Side wall for a chute down which a web of corrugated board slides to a low pan.

- One each side; 60 a year.
- Datum: the chute's upright back plate, and the floor. Distances run forward, the way the board goes.
- The chute is 2 mm stainless sheet. Its underside passes (0, 1,225), (0, 900), (310, 780) and (670, 345) mm, rolled to about 80 and 600 mm radius.
- A 40 mm bar lies under the last 42 mm of the sheet and runs past both edges.
- The pan begins at 680 mm, with its top at 337 mm, and rises to about 385 mm at 960 mm. The web must stay between the walls as it crosses over.
- The part joins the chute's edge. A frame stands 7 mm outside.
- Board may brush against it; loads are light.

A web that wanders needs a wall above the sheet, and the thin sheet needs depth to stay in shape. One flat cheek does both. It is laser-cut from 2 mm stainless 304 and TIG-welded to the chute's edge, bare, so board has no paint to rub off.

On the steep part it stands about 270 to 295 mm above the sheet. Its front tip reaches about 915 mm, well over the pan, so the web is still guided where it changes over. The lower front edge stays about 20 mm or more above the pan.

Under the sheet the cheek reaches down behind the crown as a stiffening web. Near the foot its edge crosses the sheet 54 mm from the end, which leaves the bar free.

The two upper corners are rounded to 400 mm, so that a web coming down from above meets no point. All others have 10 mm.

The part in build123d (millimetres):

```python
"""Chute cheek. The origin is the top of the chute's back plate, 1225 above the floor; forward is -x, and y points up.
The lists below give x along the whole line, where the back plate stands at 13360, and z from the floor."""

import math
from build123d import *

Z = Vector(0, 0, 1)
CHUTE_SHEET = 2
LOWER_CHUTE = ((13360, 1225), (13360, 900), (13050, 780), (12690, 345))
CHUTE_CHEEK = ((13345, 875), (13345, 965), (13020, 1010), (12750, 895), (12440, 470), (12680, 358), (12745, 400))  # x and z of its corners


def from_first(corners, first):
    return [(x - first[0], z - first[1]) for x, z in corners]


with BuildPart() as piece:
    with BuildSketch() as shape:
        Polygon(*from_first(CHUTE_CHEEK, LOWER_CHUTE[0]), align=None)
        crown = from_first(CHUTE_CHEEK[2:4], LOWER_CHUTE[0])
        fillet([v for v in shape.vertices() if min(math.dist((v.X, v.Y), c) for c in crown) > 1], 10)
        fillet([shape.vertices().sort_by_distance(c)[0] for c in crown], 400)
    extrude(amount=CHUTE_SHEET, dir=Z)

result = piece.part
```
